- Job: lead a blower's air into the heat sink of a 7 W computer, inside a small aircraft.
- Datum: fan axis; y toward the sink; z = 0 on the circuit board's top.
- Fan: 30 x 30 x 10 mm, underside at z 4.3, inlet 19.6 mm below, outlet toward +y. M2.5 screws at (12, -12) and (-12, 12) pass fan and board.
- Air comes from a 19.6 mm hole in a frame plate, top face at z -5.2. The board has a 22.8 mm hole on the axis.
- Sink: starts at y 23; fins 37.1 mm wide, from z 6.3 to 14.3. A film closes fins and duct at z 14.3.
- Computer: starts at y 21, top at z 4.
- Three camera plugs at y 18.4, within x ±14.5, tops at z 2.1, must be kept down through a 1.5 mm foam pad.
- 3,000 a year.

The part has to carry the fan, seal its inlet and bridge the gap to the fins. One PC-ABS moulding does all three, parted at the top of its deck.

The deck is 1.2 mm thick, with its top at z 4.3. Its underside leaves 1.0 mm over the camera plugs, which squeezes the 1.5 mm pad by a third. It ends at y 20.7, just before the computer.

A collar with a 1.2 mm wall passes through the board, about 0.3 mm clear all round, and stops 0.05 mm above the frame. The fan therefore draws from below and not from among the boards. Two 5.6 mm bosses stand on the board and take the screws' clamping force.

Two cheeks, 10 mm high, widen from the fan to the fins and end level with the film. A sill 2 mm high lifts the air over the sink's solid base.

CAD program (CadQuery, mm):

```python
"""Fan duct. The brief's datum lies at (0, -48, 53.6) in this program; the axes run the same way."""

from math import radians, tan
import cadquery as cq

SCREW_HOLE = 2.9
FRAME_Z, FRAME_T, STANDOFF_L, BOARD_T = 47, 1.4, 5, 1.6
BOARD_Z = FRAME_Z + STANDOFF_L
BOARD_TOP = BOARD_Z + BOARD_T
FAN_Y, FAN_W, FAN_H, FAN_HOLES = -48, 30, 10, [(12, -60), (-12, -36)]
INTAKE_D, DUCT_WALL = 19.6, 1.2
MODULE = (36, 40, 4)
MODULE_Y = -7
PAD_GAP = 0.8
SINK_L, FINS, FIN_PITCH, FIN_T, FIN_H, SINK_BASE = 36, 10, 4, 1.1, 8, 1.5
FIN_ROOT = BOARD_TOP + MODULE[2] + PAD_GAP + SINK_BASE
FAN_Z = FIN_ROOT + FIN_H - FAN_H  # the fan's top is level with the fins' tips


def slope(angle):
    return tan(radians(angle))


def closed(half):
    """A whole outline from its half at positive x."""
    return half + [(-x, y) for x, y in reversed(half)]


def inset(outline, by):
    """A counterclockwise outline moved inward, with sharp corners."""
    points = [cq.Vector(*p) for p in outline]
    normals = [cq.Vector(0, 0, 1).cross(b - a).normalized() for a, b in zip(points, points[1:] + points[:1])]
    moved = [p + (a + b) * (by / (1 + a.dot(b))) for p, a, b in zip(points, normals[-1:] + normals, normals)]
    return [(p.x, p.y) for p in moved]


def prism(outline, z0, z1, lean):
    """An outline at z0, drawn to z1 and narrowing by the draft angle on its way."""
    low = [cq.Vector(x, y, z0) for x, y in outline]
    high = [cq.Vector(x, y, z1) for x, y in inset(outline, abs(z1 - z0) * slope(lean))]
    sides = [list(side) for side in zip(low, low[1:] + low[:1], high[1:] + high[:1], high)]
    faces = [cq.Face.makeFromWires(cq.Wire.makePolygon(ring, close=True)) for ring in [low, high, *sides]]
    return cq.Workplane(obj=cq.Solid.makeSolid(cq.Shell.makeShell(faces)))


def rod(x, y, d, z0, z1, lean):
    """A round boss or hole of diameter d at z0, narrowing toward z1 by the draft angle."""
    length = abs(z1 - z0)
    return cq.Solid.makeCone(d / 2, d / 2 - length * slope(lean), length, cq.Vector(x, y, z0), cq.Vector(0, 0, z1 - z0))


DUCT_HALF, SINK_FRONT, FAN_BACK = (FINS - 1) * FIN_PITCH / 2 + FIN_T / 2, MODULE_Y - SINK_L / 2, FAN_Y + FAN_W / 2
DUCT_PLAN = [(FAN_W / 2 + 0.3, FAN_BACK - 4), (FAN_W / 2 + 0.3, FAN_BACK), (DUCT_HALF - 0.6, SINK_FRONT - 0.3)]  # the inside of one cheek


def duct_bores():
    return [rod(0, FAN_Y, INTAKE_D, FRAME_Z, FAN_Z + 1, -0.6), *[rod(x, y, SCREW_HOLE, BOARD_TOP, FAN_Z + 1, -0.6) for x, y in FAN_HOLES]]


def make_fan_duct():
    """The fan lies on its deck. A collar reaches down through the circuit board to the frame plate, and two cheeks lead the air into the fins."""
    outside, under_deck = [(x + DUCT_WALL + 0.2, y) for x, y in DUCT_PLAN], FAN_Z - DUCT_WALL
    duct = (
        cq.Workplane("XY", origin=(0, 0, under_deck))
        .polyline(closed([(outside[0][0], FAN_Y - FAN_W / 2), *outside[1:]]))
        .close()
        .extrude(DUCT_WALL)
    )

    # the deck ends before the computer module
    deck_end = MODULE_Y - MODULE[1] / 2 - 0.3
    duct = duct.cut(
        cq.Workplane("XY", origin=(0, deck_end, BOARD_TOP))
        .box(60, -deck_end, FAN_Z - BOARD_TOP, centered=(True, False, False))
    )

    cheek = prism(outside + DUCT_PLAN[::-1], FAN_Z, FAN_Z + FAN_H, 0.6)
    duct = duct.union(cheek).union(cheek.mirror("YZ"))

    # a sill before the heat sink's base
    sill = (
        cq.Workplane("XY", origin=(0, 0, FAN_Z))
        .polyline(closed([(DUCT_HALF - 1, SINK_FRONT - 3), (DUCT_HALF + 0.2, SINK_FRONT - 0.3)]))
        .close()
        .extrude(FIN_ROOT - FAN_Z, taper=0.6)
    )
    duct = duct.union(sill)

    duct = duct.union(rod(0, FAN_Y, INTAKE_D + 2 * DUCT_WALL + 0.2, under_deck, FRAME_Z + FRAME_T + 0.05, 0.6))
    for x, y in FAN_HOLES:
        duct = duct.union(rod(x, y, 5.6, under_deck, BOARD_TOP, 1))
    for bore in duct_bores():
        duct = duct.cut(bore)
    return duct


result = make_fan_duct()
```
